- Closes the turning gap of a robot's wrist joint against dust and splashes.
- Datum: the fixed housing's end face, flat from Ø71.1 to Ø75.
- The turning flange faces it across 2.3 mm. The flange has a neck of Ø68, and a shoulder that runs from there out to Ø73.
- A foam ring, 2 mm thick when free, lies on that shoulder. It should be squeezed by about a third, and presses this part on the housing.
- A rubber band on the flange surrounds the gap at Ø73.
- Motion: up to 180°/s, to and fro, dry, for the joint's life.
- 150 rings a year.

The foam wants to be 1.3 mm high, which leaves 1 mm of the 2.3 mm gap for the ring. That is a stock sheet thickness, so the ring is simply cut out.

It rubs on the housing without grease, at 0.036 m × 3.14 rad/s = 0.11 m/s. PTFE slides dry at that speed with little drag, where rubber would grab and wear.

Plain PTFE doesn't last the joint's life, though. If the squeezed foam presses with 0.04 N/mm², the narrower track on the housing bears 0.1 N/mm². At a usual 5 × 10⁻⁵ mm³ per N m, the ring then loses 0.005 mm a kilometre at first, and half of the foam's 0.7 mm squeeze is gone after some 250 h at full speed. So the ring is cut from 1 mm sheet of PTFE filled with aromatic polyester. That wears about a hundred times less, which gives some 25,000 h, and it doesn't score the housing's cast aluminium.

The bore is 68.2 and the outside 72.8. That leaves 0.1 mm to the neck and to the band, so neighbours hold the ring in place and it needs no fastening. It overlaps the housing's face by about 0.85 mm all round, a narrow track that the foam keeps shut.

The model, in CadQuery:

```python
"""Small wear ring. Z is its axis: the face at z = 0 lies on the foam, the one at z = 1 on the housing's end face, the brief's datum."""

import cadquery as cq

skirt_r = 36.5
WEAR_RING = 1  # sheet of PTFE filled with aromatic polyester: plain PTFE wears too fast

flange_neck = skirt_r - 2.5

result = (
    cq.Workplane("XY")
    .circle(skirt_r - 0.1)
    .circle(flange_neck + 0.1)
    .extrude(WEAR_RING)
)
```
